Sixteen of these hang in a fan tray's shutter, 64,000 a year. The fan's air lifts them; when it stops they must fall shut unaided and hold back air from the front.

- Port: 86.5 mm wide. Grooves at both sides, 2.8 mm wide, take the pivots; end to end they measure 91.1 mm.
- The axis lies on the seat plane, 2.5 mm below the bar above. The bar below begins 16 mm under the axis and is 4 mm high; the next slat's room follows.
- Ledges behind the port's sides leave 83.5 mm open.
- A lip runs down from the bar above to the height of the axis, its face 1.4 mm behind it, and covers the gap over the slat's spine.
- Free depth ahead of the axis: 19.4 mm.
- Opening: 75°, stopped against the lower front edge of the bar above, under 20 Pa at most.
- Always upright; UL 94 V-0.

Weight is the only return force, so the blade has to be light enough to lift and placed so that it falls the right way. A 1.2 mm blade in V-0 PC-ABS weighs about 14 Pa over its own area. Its back lies on the pivot axis, which puts its centre of mass 0.6 mm ahead, and it rests against the seat when hanging.

The blade is 17.5 mm long and laps the bar below by 1.5 mm. Open, it reaches 17.2 mm forward. Two lugs, 3.5 mm long, meet the bar above at 75°.

The 2.4 mm spine is 90.5 mm long and its ends locate the slat, with 0.3 mm of play each way. The 85.1 mm blade therefore stays 0.4 mm off the port's sides and cannot catch.

At this number it is injection moulded. The parting runs through the axis and along the blade's flat back, so pins and lugs need no slides.

The model, in FreeCAD:

```python
"""Slat. Hangs from its spine along x; the blade lies before the axis, so its weight brings it to the seat, where backflow presses it shut."""

import math
import FreeCAD as App
import Part
from FreeCAD import Vector

SLAT_OPEN = 75
PORT_W = 86.5
PIN_D = 2.4
PIN_L = 2
PIVOT_DROP = 2.5
SLAT_L, SLAT_H, SLAT_T = PORT_W - 1.4, 17.5, PIN_D / 2

lug_top = PIVOT_DROP * math.cos(math.radians(SLAT_OPEN))

spine = Part.makeCylinder(PIN_D / 2, PORT_W + 2 * PIN_L)  # its ends locate the slat, so the blade never meets a land
spine.Placement = App.Placement(
    Vector(-PORT_W / 2 - PIN_L, 0, 0),
    App.Rotation(Vector(0, 1, 0), Vector(0, 0, 1), Vector(1, 0, 0), "ZXY"),
)
blade = Part.makeBox(SLAT_L, SLAT_H, SLAT_T, Vector(-SLAT_L / 2, -SLAT_H, 0))
# Two lugs meet the bar above when the slat is open
lugs = [
    Part.makeBox(4, SLAT_T, 3.5, Vector(x - 2, lug_top - SLAT_T, 0))
    for x in (-(SLAT_L - 10) / 2, (SLAT_L - 10) / 2)
]

result = spine.fuse(blade).fuse(lugs).removeSplitter()
Part.show(result)
```
